We need the link between two hip drives of a 69 kg walking robot: 1,000 a year, one piece for left and right.

Datum: z up the yaw axis, x outward, y back.
- Above, the yaw drive's output faces down at z = -5. It has a 16 mm spigot, six M5 threads on a 38 mm circle (one on the x axis, 60 degrees apart) and two 5 mm dowels at y = ±19. The part above it turns past at z = -4.
- Below, the pitch drive's axis lies along x at z = -125. Its shoulder bears at x = -4, and its 128 mm body points inward. It has a 96 mm nose and eight M5 threads on a 108 mm circle, the first 22.5 degrees from vertical. The thigh turns past at x = 5.
- A cable comes down the yaw axis and goes to the pitch drive's inner end.

Peak loads: 270 N m about the pitch axis, 150 N m tipping sideways, 150 N m twisting about the yaw axis.

The thigh turns past at x = 5 and the drive bears at x = -4, so the ring that holds the drive can be only 8 mm thick, with 1 mm of air. Its screw heads are sunk 3 mm to stay out of the thigh's way.

The neck above the ring is the weak place. A cable window 24 mm wide leaves 36 mm of the 8 mm web. Alone, that web would see 150 N m / 384 mm³ = 390 MPa when the leg tips sideways. Two ribs, 4.5 mm thick and 18 mm deep, run up the neck's edges on the inner side and bring it down to about 110 MPa. Lower down they make way for the drive's body, and the web, 70 mm wide there, bears about 200 MPa alone. The yaw drive's 150 N m twists it too, with about 107 MPa of shear. Both peaks at once make √(200² + 3 × 107²) = about 270 MPa; 7075-T6 plate yields above 400 MPa.

The top plate is 10 mm thick. I mill the yoke from 7075, from three sides. It is symmetrical front to back, so turning it half round about the yaw axis makes it fit the other leg.

The model, in build123d:

```python
"""Hip yoke. Hangs from the yaw module and carries the pitch module on its inner side."""

import math
from dataclasses import dataclass
from itertools import accumulate
from build123d import *

HIP_DROP = 125  # roll axis above the pitch axis


def sin(degrees):
    return math.sin(math.radians(degrees))


def cos(degrees):
    return math.cos(math.radians(degrees))


def polar(r, angle, centre=(0, 0)):
    return centre[0] + r * cos(angle), centre[1] + r * sin(angle)


def bolt_circle(pcd, count, start=0, centre=(0, 0)):
    return [polar(pcd / 2, start + 360 * k / count, centre) for k in range(count)]


CLEAR = {1.6: 1.8, 2: 2.4, 2.5: 2.9, 3: 3.4, 4: 4.5, 5: 5.5, 6: 6.6, 8: 9}  # clearance holes, ISO 273 medium
BUTTON_HEAD = {3: (5.7, 1.65, 2), 4: (7.6, 2.2, 2.5), 5: (9.5, 2.75, 3), 6: (10.5, 3.3, 4)}  # ISO 7380: head, height, key
LEAD_IN = 0.4
SLIP = 0.03
OUTPUT_Z = 9
ROLLER_TOP, NIP = 5, 0.15  # upper side of the crossed roller bearing; gap that the screws close to clamp each of its rings
SPRING_H = 2
BELL_T = 2
BOARD_GAP = 3.5
GEAR_PLAY = 0.3
CARRIER_T = 1.8
PHASE_PITCH = 5


@dataclass(frozen=True)
class Driver:
    """A round driver board; its sockets lie on its x axis."""
    name: str
    d: float
    bore: float
    screw_angles: tuple
    pegs: tuple = ()  # of Micro-Fit 3.0 sockets

    @property
    def screws(self):
        return [polar(self.d / 2 - 3.5, a) for a in self.screw_angles]

    @property
    def phases(self):
        return [(k * PHASE_PITCH, self.d / 2 - 3.2) for k in (-1, 0, 1)]


LEG_DRIVER = Driver("Leg driver board", 82, 17, (45, 135, 270), tuple((x, y) for x in (29.8, -31.2) for y in (-5.35, 5.35)))


@dataclass(frozen=True)
class Module:
    """A hollow joint drive along z: its shoulder seats on z = 0, its output looks up, its board down."""
    name: str
    d: float  # housing
    nose: float  # pilot
    cap: float  # thickness of the bearing cap
    front: float  # from the shoulder to the motor's room
    roller: tuple  # crossed roller bearing: bore, outside, width
    bearing: str
    mount: tuple  # bolt circle, count and thread in the shoulder
    output: tuple  # the same in the output, the angle between its screws, and the length of its two dowels
    cap_screws: tuple  # bolt circle, count, thread, length
    bell_screws: tuple  # count, thread
    motor: tuple  # stator diameter, stack, end winding, air gap diameter, rotor bore, bare rim, slots
    torque: float  # of the motor, lasting
    gear: str
    ratio: int
    rating: tuple  # rated and peak N m, degrees a second
    grams: tuple  # stack, windings, rotor, gear set, crossed roller bearing
    shaft: tuple  # bore and outside of the rotor's bearings
    tube: float  # cable tube
    driver: Driver
    stages: tuple = ()  # planetary set: module and face width, from the output stage back
    spline: tuple = ()  # strain wave set: outside, width, bolt circle and screws of the circular spline; the flexspline and the room round it
    fins: int = 0
    lid_bevel: float = 1.2

    bore = property(lambda m: m.roller[0])
    race = property(lambda m: m.roller[1])
    roller_z = property(lambda m: ROLLER_TOP - m.roller[2])
    lip = property(lambda m: m.bore + round(0.7 * (m.race - m.bore)))
    shrink = property(lambda m: round(0.0008 * m.race, 2))  # the outer ring stays tight at 85 C
    stack_top = property(lambda m: -(m.front + 1 + m.motor[2]))
    stack_bottom = property(lambda m: m.stack_top - m.motor[1])
    end = property(lambda m: m.stack_bottom - m.motor[2] - 1.5)
    board_z = property(lambda m: m.end - BELL_T - BOARD_GAP)
    planetary = property(lambda m: bool(m.stages))
    case_d = property(lambda m: m.d - 2.4)
    carrier_z = property(lambda m: min(m.roller_z - 2, -6) if m.planetary else -8)
    stage_z = property(lambda m: list(accumulate((-width - 2 * GEAR_PLAY - CARRIER_T for _, width in m.stages), initial=m.carrier_z)))
    tail_z = property(lambda m: m.stage_z[-1] + CARRIER_T - 1 if m.planetary else 1.2 - m.front)  # back of the gear set
    input_z = property(lambda m: (m.tail_z - 1.2, m.stage_z[-2] - GEAR_PLAY) if m.planetary else (m.tail_z, m.tail_z + m.spline[1]))  # of the first sun or wave generator
    input_bore = property(lambda m: m.shaft[0] + 1.5)
    waist = property(lambda m: m.input_bore - 0.5)  # of the rotor's hub, between its seats
    spring_z = property(lambda m: (NIP if m.planetary else m.carrier_z) - SPRING_H)  # the rotor's front bearing floats under it
    pilot = property(lambda m: 16 if m.tube > 10 else 12)
    cap_circle = property(lambda m: bolt_circle(*m.cap_screws[:2], 180 / m.cap_screws[1] * (m.cap_screws[1] != m.mount[1])))
    cap_seat = property(lambda m: -m.cap_screws[2] - 0.5)
    spline_circle = property(lambda m: bolt_circle(*m.spline[2:4]))
    bell_circle = property(lambda m: bolt_circle((m.d + m.motor[0]) / 2, m.bell_screws[0], 180 / m.bell_screws[0]))
    lid_circle = property(lambda m: bolt_circle((m.d + m.motor[0]) / 2, 4)[1:])


THIGH_MODULE = Module("Thigh module", 128, 96, 9.5, 12, (60, 90, 13), "full complement, 32 kN", (108, 8, 5), (48, 8, 6, 42, 20), (120, 16, 3, 14), (4, 3),
                      (115, 20, 4.5, 87, 74, 2.8, 24), 3.5, "planetary reducer, three stages of six planets, rings 63", 30, (98, 270, 360), (440, 305, 250, 800, 330),
                      (15, 21), 11.112, LEG_DRIVER, stages=((0.75, 11), (0.75, 4), (0.75, 2.5)), fins=7, lid_bevel=5.5)  # the inner thigh panel swings past its lid
HIP_MODULE = Module("Hip module", 101, 84, 9.5, 18, (50, 80, 13), "full complement, 27 kN", (94, 8, 4), (38, 6, 5, 60, 20), (92, 16, 3, 14), (4, 3),
                    (85, 23, 4.5, 63, 51, 2.2, 18), 2.4, "planetary reducer, three stages of six planets, rings 42 and 67", 30, (68, 150, 360), (291, 166, 185, 540, 290),
                    (15, 21), 11.112, LEG_DRIVER, stages=((0.8, 6), (0.5, 10), (0.5, 6)), fins=9)
RING_T = 8
HIP_PLATE = 10
YOKE_RIB_END = 35  # degrees from the top of the pitch module
WAYS = {"x": Vector(1, 0, 0), "y": Vector(0, 1, 0), "z": Vector(0, 0, 1)}


def spot(axis, level, u, v):
    return Vector({"x": (level, u, v), "y": (u, level, v), "z": (u, v, level)}[axis])


def disc(d, centre=(0, 0)):
    return [(*centre, d / 2)]


def oblong(u0, u1, v0, v1, r=0):
    (u0, u1), (v0, v1) = sorted((u0, u1)), sorted((v0, v1))
    return list(dict.fromkeys([(u0 + r, v0 + r, r), (u1 - r, v0 + r, r), (u1 - r, v1 - r, r), (u0 + r, v1 - r, r)]))


def sketch(axis, level, outline, grow=0.0):
    rings = [(u, v, r + grow) for u, v, r in outline]
    if len(rings) == 1:
        return Face(Wire.make_circle(rings[0][2], Plane(spot(axis, level, *rings[0][:2]), z_dir=WAYS[axis])))
    normals = [math.degrees(math.atan2(b[1] - a[1], b[0] - a[0]) - math.acos((a[2] - b[2]) / math.dist(a[:2], b[:2]))) for a, b in zip(rings, rings[1:] + rings[:1])]
    on, edges = lambda ring, angle: spot(axis, level, *polar(ring[2], angle, ring)), []
    for k, ring in enumerate(rings):
        way = math.copysign(1, ring[2])
        turn = way * ((way * (normals[k] - normals[k - 1]) + 1e-6) % 360)
        if ring[2] and abs(turn) > 0.01:
            edges.append(Edge.make_three_point_arc(on(ring, normals[k - 1]), on(ring, normals[k - 1] + turn / 2), on(ring, normals[k])))
        edges.append(Edge.make_line(on(ring, normals[k]), on(rings[(k + 1) % len(rings)], normals[k])))
    return Face(Wire(edges))


def prism(axis, a, b, outline, draft=0.0):
    """The solid of an outline from level a to level b; with draft it grows toward b."""
    if not draft:
        return Solid.extrude(sketch(axis, a, outline), WAYS[axis] * (b - a))
    grow = abs(b - a) * math.tan(math.radians(draft))
    if len(outline) == 1:
        u, v, r = outline[0]
        return Solid.make_cone(r, r + grow, abs(b - a), Plane(spot(axis, a, u, v), z_dir=WAYS[axis] * (b - a)))
    return Solid.make_loft([sketch(axis, a, outline).outer_wire(), sketch(axis, b, outline, grow).outer_wire()], ruled=True)


def pad(axis, a, b, *outlines, mode=Mode.ADD):
    """Extrudes outlines from level a to level b into the part being built."""
    extrude([sketch(axis, a, outline) for outline in outlines], amount=b - a, dir=WAYS[axis], mode=mode)


def pocket(axis, a, b, *outlines):
    pad(axis, a, b, *outlines, mode=Mode.SUBTRACT)


def holes(axis, a, b, d, centres):
    pocket(axis, a, b, *(disc(d, c) for c in centres))


def output_circle(m, clock=0, centre=(0, 0)):
    """The screws stand in two groups, between the dowels."""
    pcd, count, _, step, _ = m.output
    return [polar(pcd / 2, clock + side + step * (k - (count - 2) / 4), centre) for side in (90, 270) for k in range(count // 2)]


def output_dowels(m, clock=0, centre=(0, 0)):
    """They pass the torque from gear set to flange to link, and keep the joint's zero."""
    return bolt_circle(m.output[0], 2, clock, centre)


def mount_circle(m, clock=0, centre=(0, 0)):
    return bolt_circle(*m.mount[:2], clock + 180 / m.mount[1], centre)


def bore(axis, a, b, d, centre=(0, 0)):
    """A fitting bore from a to b, with a lead-in at a."""
    holes(axis, a, b, d, [centre])
    add(prism(axis, a + math.copysign(LEAD_IN, b - a), a, disc(d, centre), 45), mode=Mode.SUBTRACT)


def module_seat(m, axis, shoulder, face, clock, centre=(0, 0), sunk=0, lead_in=True):
    """The pilot bore and screw holes for a module whose shoulder bears at one level; its screws enter at the other."""
    bore(axis, shoulder, face, m.nose, centre) if lead_in else holes(axis, shoulder, face, m.nose, [centre])
    holes(axis, shoulder, face, CLEAR[m.mount[2]], mount_circle(m, clock, centre))
    if sunk:
        holes(axis, face, face + math.copysign(sunk, shoulder - face), BUTTON_HEAD[m.mount[2]][0] + 0.5, mount_circle(m, clock, centre))


def output_seat(m, axis, flange, face, clock, centre=(0, 0), sunk=0):
    """The same for a link that is bolted to a module's output."""
    bore(axis, flange, face, m.pilot, centre)
    holes(axis, flange, face, CLEAR[m.output[2]], output_circle(m, clock, centre))
    holes(axis, flange, face, m.output[2] + SLIP, output_dowels(m, clock, centre))
    if sunk:
        holes(axis, face, face + math.copysign(sunk, flange - face), BUTTON_HEAD[m.output[2]][0] + 0.5, output_circle(m, clock, centre))


top, half = RING_T / 2 - OUTPUT_Z, RING_T / 2
under, r = top - HIP_PLATE, THIGH_MODULE.d / 2
with BuildPart() as yoke:
    pad("x", -22, half, [(0, -HIP_DROP, r), (54, -51, -24), (30, under, 0), (-30, under, 0), (-54, -51, -24)])
    pad("z", under, top, [(-22, -30, 0), (half, -30, 0), (12, -12, 16), (12, 12, 16), (half, 30, 0), (-22, 30, 0), (-14, 0, 10)])
    holes("x", -22, -half, 2 * r + 2, [(0, -HIP_DROP)])
    pocket("x", -22, -half, oblong(-25.5, 25.5, -HIP_DROP, under, 3.3))
    for s in (1, -1):  # the neck's ribs end square
        pocket("x", -22, -half, [(0, -HIP_DROP, 0), *((*polar(r + 20, 90 + s * a, (0, -HIP_DROP)), 0) for a in (YOKE_RIB_END, 70)[::s])])
    module_seat(THIGH_MODULE, "x", -half, half, 90, (0, -HIP_DROP), sunk=3)
    output_seat(HIP_MODULE, "z", top, under, 90)
    pocket("x", -half, half, oblong(-12, 12, under - 26, under, 3.5))  # cable window

result = yoke.part
```
